At a boom's tip, a wrist swings on an upright 50 mm pin held by two level plates. Design the lower plate.

- Datum: the pin's axis; x forward, y outboard, in mm.
- It rests on two upright side plates, 19 mm thick, with inner faces at y = ±160. They run from x = −130 to 340. A cross wall's front face is at x = −130.
- The upper plate holds the pin 200 mm higher.
- The wrist and its load tip the pin with 14.2 kN·m, and bear down round it with 17 kN.
- The wrist's lowest part, the bottom edge of its upright face plate, sweeps 25 mm above the side plates' top edges.
- An optional side basket bolts on with two M20 bolts at x = 180 and 300, y = 270.
- Outdoors and wet. 60 a year.

The tipping moment becomes a pair of level forces, 14.2 / 0.2 = 71 kN at each plate. A flat plate takes that in its own plane. In 19 mm S355 the 50 mm pin bears at 75 MPa, and the top face stays 6 mm below the sweeping face plate.

The plate covers both side plates and stands 14 mm past their outer faces, for a fillet weld along each. At the front it runs 15 mm past their ends. Welded there and to the cross wall, it also closes the arm's open top.

On the outboard side it widens to y = 310 to carry the basket's two 22 mm holes. A 200 mm radius leads into the wider part, so that there is no sharp corner beside the pin. The outline is cut from plate. The pin's hole is bored after welding, in line with the upper plate.

CAD program (CadQuery, mm):

```python
"""Arm deck. The pin's axis stands at x = FINE_X, so each x here is 560 more than from the pin."""

import cadquery as cq

T19 = 19.05
CLEAR = {3: 3.2, 5: 5.5, 6: 6.6, 8: 9, 10: 11, 12: 13.5, 16: 17.5, 20: 22, 22: 24}
LAND = 14  # a plate stands this far in from its neighbour's edge, for the fillet weld
ARM_GAP = 160
ARM_BELLY = ((150, -30), (900, 115))
ARM_WALL_X = 430
FINE_X = 560


def plate(t, outline):
    """A flat piece about z = 0, from corners (x, y) and rounded corners (x, y, radius)."""
    part = cq.Workplane("XY").polyline([p[:2] for p in outline]).close().extrude(t / 2, both=True)
    for x, y, r in (p for p in outline if len(p) > 2):
        part = part.edges("|Z").edges(cq.selectors.NearestToPointSelector((x, y, 0))).fillet(r)
    return part


BASKET_MOUNT = [(x, 270) for x in (740, 860)]


def make_arm_deck():
    half, nose = ARM_GAP + T19 + LAND, ARM_BELLY[1][0] + 15
    outline = [(ARM_WALL_X, -half), (nose, -half, 30), (nose, 310, 30), (690, 310, 60), (560, half, 200), (ARM_WALL_X, half)]
    return (
        plate(T19, outline)
        .faces(">Z")
        .workplane(origin=(0, 0, 0))
        .pushPoints([(FINE_X, 0)])
        .hole(50)
        .faces(">Z")
        .workplane(origin=(0, 0, 0))
        .pushPoints(BASKET_MOUNT)
        .hole(CLEAR[20])
    )


result = make_arm_deck()
```
